A domed stainless lid, 2 mm thick, is pulled down by one central M12 stud onto a soft gasket at its rim. We need a piece under the lid's crown that stops it at the right height and spreads the pull into the sheet.

Datum is the top of the bridge, the flat plate into which the stud screws. With the gasket squeezed correctly, the lid's inner face is 20.3 mm above it. That face is flat to 24 mm diameter and then follows a 338 mm radius. The lid's hole is 12.5 mm. Three screw heads, 13 mm across and 8 mm high, stand on the bridge on a 106 mm circle.

The gasket pushes back with about 4 kN. A sealing washer on the lid needs solid metal beneath it. The space is dry inside. One per robot, 80 a year.

The piece is a hard stop, so its height matters most: 20.3 mm from the landing face to the flat top. It is turned from 316 stainless bar, which holds that height and welds to the lid.

A hub 30 mm across lands on the bridge. It bears only what the stud pulls beyond the gasket's 4 kN. The top is flat beneath the washer, then slopes as a cone close under the lid's curve.

Above the hub the boss widens to 90 mm, which moves the weld well away from the stud and spreads the pull over a 283 mm circumference. The disc thins from 11 mm at the hub to 5 mm at its rim. Its underside starts 9 mm above the bridge and rises outward, so it passes over the 8 mm screw heads if the lid goes on off centre.

The model, in build123d:

```python
"""Lid boss. Welded under the crown, it lands on the bridge: that sets the gasket's squeeze, and backs the stud's seal"""

import math
from build123d import *

LID_CROWN = 340
LID_FLAT = 12
LID_T = 2
LID_HOLE = 12.5
LID_Z = 356
LID_BOSS_D, LID_BOSS_RIM, LID_BOSS_HUB, LID_BOSS_HUB_L = 90, 5, 30, 9
WELD_GAP = 0.1  # cut and spun edges are dressed to this at fit-up
BOSS_TOP = 111.5
PILLAR_L = 210
BRIDGE_T = 12
BRIDGE_Z = BOSS_TOP + PILLAR_L


def section(*points, rounds=()):
    """Half section of a turned piece from (r, z) or (r, z, chamfer); rounds are (r, z, radius)."""
    outline = []
    for i, (r, z, *cut) in enumerate(points):
        corner = Vector(r, z)
        ends = [Vector(*points[j % len(points)][:2]) for j in (i - 1, i + 1)]
        outline += [corner + (end - corner).normalized() * cut[0] for end in ends] if cut else [corner]
    with BuildSketch() as sketch:
        with BuildLine():
            Polyline(*outline, close=True)
        make_face()
        for r, z, radius in rounds:
            fillet(sketch.vertices().sort_by_distance((r, z))[0], radius)
    return Plane.XZ * sketch.sketch


LID_TOP = LID_CROWN - math.sqrt(LID_CROWN ** 2 - LID_FLAT ** 2)
LID_STUD_Z = BRIDGE_Z + BRIDGE_T
LID_BOSS_H = LID_Z - LID_TOP - LID_T - LID_STUD_Z


def lid_boss_section():
    bore, hub, rim = LID_HOLE / 2, LID_BOSS_HUB / 2, LID_BOSS_D / 2
    edge = LID_Z - LID_CROWN + math.sqrt((LID_CROWN - LID_T) ** 2 - rim ** 2) - LID_STUD_Z - WELD_GAP
    return section((bore, 0, 0.5), (hub, 0, 0.5), (hub, LID_BOSS_HUB_L), (rim, edge - LID_BOSS_RIM), (rim, edge), (LID_FLAT - 0.5, LID_BOSS_H), (bore, LID_BOSS_H, 0.5))


sketch = lid_boss_section()

with BuildPart() as piece:
    revolve(sketch, Axis.Z)

result = piece.part
```
